In a spring-applied brake, a moving plate is pushed against a friction disc by six springs of 61 N and pulled back 0.2 mm by an electromagnet. With the magnet's face as datum, the poles reach 80 mm across and the coil fills 50 to 62 mm. The springs press on a 71 mm circle, every 60 degrees from 0. On the same circle stand three 6 mm guide posts at 90, 210 and 330 degrees, 8 mm high to the fixed plate beyond the 3 mm disc, and three screw heads at 30, 150 and 270 degrees, 7 mm across and 4 high. A 40 mm splined hub turns in the middle. The plate must resist turning under half of 6.9 N m. Dry air; 4,000 a year.

The plate closes the magnet's circuit, so it is mild steel. Its outline is flat and open, which suits laser cutting; both faces are then ground and nickel plated.

Thickness sets the gap: 8 - 3 - 0.2 = 4.8 mm, held to 0.01. It also suits the flux, since the section at 50 mm diameter, π x 50 x 4.8 = 754 mm², exceeds the 578 mm² with which the plate faces the inner pole.

The outside matches the 80 mm magnet. Three notches 6.4 mm wide slide on the posts and take the braking torque with 0.2 mm of play a side. Three wider ones, 8.5 mm, clear the screw heads, which therefore need no extra length. All six open to the rim. The 42 mm bore leaves 1 mm to the hub, enough for the plate to float on its posts without touching.

The part in FreeCAD (millimetres):

```python
"""Brake armature. z = 0 is its face on the friction disc; with the brake shut, the magnet's face lies at z = 5."""

import math
import FreeCAD as App
import Part
from FreeCAD import Vector

BRAKE_D = 80
BRAKE_CIRCLE = 71
FIXING_ANGLES = (30, 150, 270)
SPACER_ANGLES = (90, 210, 330)
ARMATURE_T = 4.8
PLATE_BORE = 42
SPACER_D = 6
SPACER_PLAY = 0.4
HEAD_NOTCH_W = 8.5


def brake_disc(notches, thickness):
    """A ring of the brake's size with notches (angle, width) that open to the rim."""
    origin, axis = Vector(0, 0, 0), Vector(0, 0, 1)
    disc = Part.makeCylinder(BRAKE_D / 2, thickness)
    # The cylinder's seam goes into the first notch, so that the rim stays whole
    disc.rotate(origin, axis, notches[0][0])

    cutters = []
    for angle, width in notches:
        x, r = BRAKE_CIRCLE / 2, width / 2
        end = Part.Arc(Vector(x, r, 0), Vector(x - r, 0, 0), Vector(x, -r, 0)).toShape()
        sides = Part.makePolygon([
            Vector(x, -r, 0),
            Vector(x + 10, -r, 0),
            Vector(x + 10, r, 0),
            Vector(x, r, 0),
        ])
        notch = Part.Face(Part.Wire([end] + sides.Edges)).extrude(Vector(0, 0, thickness))
        notch.rotate(origin, axis, angle)
        cutters.append(notch)
    disc = disc.cut(cutters)

    # Upright edges where the notches meet the rim
    corners = [e for e in disc.Edges
               if abs(math.hypot(e.CenterOfMass.x, e.CenterOfMass.y) - BRAKE_D / 2) < 0.01]
    disc = disc.makeFillet(1, corners)
    return disc.cut(Part.makeCylinder(PLATE_BORE / 2, thickness))


notches = [(a, HEAD_NOTCH_W) for a in FIXING_ANGLES] + [(a, SPACER_D + SPACER_PLAY) for a in SPACER_ANGLES]
armature = brake_disc(notches, ARMATURE_T)

result = armature
Part.show(result)
```
